In a spring-applied brake, this is the moving part that clamps the friction disc and is pulled off it by a magnet, 0.25 mm away. Three springs push it with 130 N each. The magnet's poles span 20 to 40 and 57 to 78 mm in diameter and send 0.7 mWb through it; the disc's lining spans 47 to 57 mm. A turning 22 mm hexagon passes through the centre. On a 67 mm circle, counted from the coil's leads at 0 degrees, 7 mm guide posts stand at 30, 150 and 270 degrees, and M4 release screws arrive at 120 and 300. The leads' connector, 4.5 x 6.8 mm, lies at radius 34. The cover is 79.4 mm inside. 5,000 a year.

It has to carry flux, so it is low-carbon steel, S235. The tightest place is at the inner pole's edge, 40 mm across. There 4.5 mm of thickness gives 565 mm², and 0.7 mWb makes 1.2 T, short of saturation.

The outline is laser cut: 78 mm to match the outer pole, a 27 mm bore that clears the hexagon's 25.4 mm corners, and an 8 mm wide notch for leads and connector. A notch whose round end is centred on the connector would foul its two inner corners by 0.08 mm: they lie 4.08 mm from that centre, and the end's radius is 4 mm. So the notch goes 1 mm deeper, to radius 29 mm, which clears the corners by 0.4 mm and still stops outside the lining, at 28.5 mm. The connector also reaches into the fixed plate on the disc's other side, and that plate's designer is asked to take its notch to 29 mm too. Both faces are ground, since a gap of 0.25 mm leaves no room for a bent or burred plate.

Holes of 7.3 mm slide on the posts, which also take the plate's half of the brake torque, about 40 N each. The two M4 threads let a mechanic draw the plate back by hand against the springs.

CAD program (FreeCAD, mm):

```python
"""Armature plate."""

import FreeCAD as App
import Part
from FreeCAD import Vector
from math import cos, radians, sin

BRAKE_D = 78
BRAKE_PCD = 67
BRAKE_M = 4
BRAKE_SCREW_ANGLES = (30, 150, 270)
RELEASE_ANGLES = (120, 300)
KEEPER_T = 4.5
PLATE_BORE = 27
SLEEVE_WAY_D = 7.3
LEAD_W = 8
LEAD_R = 34
NOTCH_R = LEAD_R - 1  # centre of the notch's round end, which so clears the connector's inner corners


def polar(r, angle):
    return r * cos(radians(angle)), r * sin(radians(angle))


def circle_of(pcd, angles):
    """Places on a pitch circle."""
    return [polar(pcd / 2, a) for a in angles]


def brake_plate(d, thickness):
    """A brake plate: a ring with the notch for the coil's leads."""
    ring = Part.makeCylinder(d / 2, thickness).cut(Part.makeCylinder(PLATE_BORE / 2, thickness))
    r = LEAD_W / 2
    top, bottom = Vector(NOTCH_R, r, 0), Vector(NOTCH_R, -r, 0)
    outer_top, outer_bottom = Vector(NOTCH_R + 10, r, 0), Vector(NOTCH_R + 10, -r, 0)
    notch = Part.Wire([
        Part.Arc(top, Vector(NOTCH_R - r, 0, 0), bottom).toShape(),
        Part.makeLine(bottom, outer_bottom),
        Part.makeLine(outer_bottom, outer_top),
        Part.makeLine(outer_top, top),
    ])
    return ring.cut(Part.Face(notch).extrude(Vector(0, 0, thickness)))


plate = brake_plate(BRAKE_D, KEEPER_T)
for x, y in circle_of(BRAKE_PCD, BRAKE_SCREW_ANGLES):
    plate = plate.cut(Part.makeCylinder(SLEEVE_WAY_D / 2, KEEPER_T, Vector(x, y, 0)))
for x, y in circle_of(BRAKE_PCD, RELEASE_ANGLES):  # the release screws draw it back by hand
    plate = plate.cut(Part.makeCylinder(BRAKE_M / 2, KEEPER_T, Vector(x, y, 0)))

result = plate
Part.show(result)
```
